Please design the holder for a quadcopter's 2.4 GHz receiver antenna, 1,000 a year. It hangs under one arm, against a flat face 9.2 mm wide.

The antenna is a T. Its middle is a hub 2.8 mm thick and 19 mm long; thin ends bring it to 57 mm. A 1 mm coax leaves the middle at right angles and runs inward along the arm. The antenna lies across the arm, turned 6 degrees from square.

A cable tie, 2.5 x 0.8 mm, fixes the holder. It goes round the arm and its cover, 11.5 mm wide together, square to the arm and 8.3 mm inward of the antenna. With no battery fitted, the craft rests with the arm's underside 6 mm above the floor.

The antenna weighs under 1 g, but grass will catch it. It should come out of the holder without tools.

Something that grips a hub, gives way to grass and lets go by hand should be elastic, so the holder is moulded in TPU.

The antenna's hub is pushed in from below through a 2.1 mm mouth into a 2.6 mm bore. Both are smaller than the 2.8 mm hub, so the clip stretches and holds. The clip is 17 mm long and leaves 1 mm of hub free at each end.

A tail 16.5 mm long and 11.4 mm wide lies flat against the arm and keeps the antenna from twisting. A groove, 1.4 mm wide and open below, carries the coax along it. The tie passes through a tunnel in the tail. This is 4.1 mm wide for a 2.5 mm tie, because the tie crosses at 6 degrees over the whole width.

The holder is 5.25 mm deep at the lips of the clip's mouth, which leaves about 0.75 mm to the floor. Edges and tail corners are rounded so that grass slides off.

CAD program (CadQuery, mm):

```python
"""Receiver antenna holder. About the dipole, which lies along y; the face under the arm is at z = 0."""

from math import radians, tan
import cadquery as cq

MOUNT_DRAFT = 1
DIPOLE_AT = -24.2
DIPOLE_SKEW = 6
DIPOLE_HUB_D = 2.8
CLIP_R, CLIP_L, CLIP_Z = 2.9, 17, -2.55
CLIP_MOUTH, CLIP_GRIP = 2.1, 0.2
CLIP_TAIL_L, CLIP_TAIL_W, CLIP_TAIL_T = 16.5, 11.4, 4
TIE_AT = -32.5
TIE_W = 2.5
TIE_T = 0.8
TIE_UNDER = 0.7
COAX_D = 1


def tie_tunnel():
    """Across the holder's tail, wide enough for the tie's skew, and widening from the middle."""
    width = TIE_W + 0.4 + CLIP_TAIL_W * tan(radians(DIPOLE_SKEW))
    height = TIE_T + 0.1
    flare = 2 * CLIP_L * tan(radians(MOUNT_DRAFT))
    return (
        cq.Workplane("XZ", origin=(TIE_AT - DIPOLE_AT, CLIP_L, -TIE_UNDER - height / 2))
        .rect(width + flare, height + flare)
        .workplane(offset=CLIP_L)
        .rect(width, height)
        .workplane(offset=CLIP_L)
        .rect(width + flare, height + flare)
        .loft(ruled=True)
    )


def clip_channels():
    """The seat for the dipole's hub, which is pushed in from below, and the groove for its coax."""
    depth = CLIP_R + 1
    seat = (
        cq.Workplane("XZ", origin=(0, CLIP_L / 2, CLIP_Z))
        .circle((DIPOLE_HUB_D - CLIP_GRIP) / 2)
        .extrude(CLIP_L)
    )
    mouth = cq.Workplane("XY").box(CLIP_MOUTH, CLIP_L, depth).translate((0, 0, CLIP_Z - depth / 2))
    groove = (
        cq.Workplane("XY")
        .box(CLIP_TAIL_L, COAX_D + 0.4, depth)
        .translate((-CLIP_TAIL_L / 2, 0, CLIP_Z + COAX_D / 2 - 0.2 - depth / 2))
    )
    return seat.union(mouth).union(groove)


tube = (
    cq.Workplane("XZ", origin=(0, CLIP_L / 2, CLIP_Z))
    .circle(CLIP_R)
    .extrude(CLIP_L)
    .edges("%CIRCLE")
    .fillet(0.6)
    .cut(cq.Workplane("XY").box(4 * CLIP_R, 2 * CLIP_L, CLIP_R, centered=(True, True, False)))
)
tail = (
    cq.Workplane("XY")
    .box(CLIP_TAIL_L, CLIP_TAIL_W, CLIP_TAIL_T)
    .translate((-CLIP_TAIL_L / 2, 0, -CLIP_TAIL_T / 2))
    .edges("|Z and <X")
    .fillet(4)
)

result = tube.union(tail).cut(clip_channels()).cut(tie_tunnel())
```
